In a potted ring motor, wires cross from coil to coil above the core. Something has to keep them off the metal housing until the resin sets.
- Datum: motor axis; heights from the core's upper face, which is 107.8 mm across.
- An insulating plate, 106 mm across and 1 mm thick, lies on that face. Its lug, 12.8 mm wide, sticks out on one side and must stay free for the cable's splices.
- The wires are 1.0 mm over their enamel and lie in five levels on the plate, out to radius 52.9 mm.
- The housing's bore is 108 mm.
- Resin must reach both sides.
- 300 a year.

Five levels of 1.0 mm wire on a 1 mm plate reach 6 mm, so the band is 6 mm high. It stands on the core and fits round the plate's rim at 106.1 mm inside, 0.15 mm outside the wires.

PET film insulates, and at 0.5 mm it is stiff enough to hold its curve. The outside is then 107.1 mm, which leaves 0.45 mm for resin before the housing.

The band covers 345 degrees. The 15 degrees left open measure about 13.9 mm at the inside, enough to pass the 12.8 mm lug.

It is cut as a flat strip by laser and rolled warm, which needs no mould. Once potted it carries no load.

The part in CadQuery (millimetres):

```python
"""Winding fence. A band of polyester film round the insulating plate's rim keeps the crossovers from the housing. It is open at the lug, here toward +y. The origin is on the motor axis at the band's mid-height, 3 mm above the core's upper face."""

from math import cos, radians, sin
import cadquery as cq

FENCE_ID, FENCE_T, FENCE_H, FENCE_ARC = 106.1, 0.5, 6, 345
FENCE_OD = FENCE_ID + 2 * FENCE_T


def polar(r, angle):
    return (r * cos(radians(angle)), r * sin(radians(angle)))


start, end = [-90 + k * FENCE_ARC / 2 for k in (-1, 1)]

fence = (
    cq.Workplane("XY")
    .moveTo(*polar(FENCE_OD / 2, start))
    .threePointArc(polar(FENCE_OD / 2, -90), polar(FENCE_OD / 2, end))
    .lineTo(*polar(FENCE_ID / 2, end))
    .threePointArc(polar(FENCE_ID / 2, -90), polar(FENCE_ID / 2, start))
    .close()
    .extrude(FENCE_H / 2, both=True)
)

result = fence
```
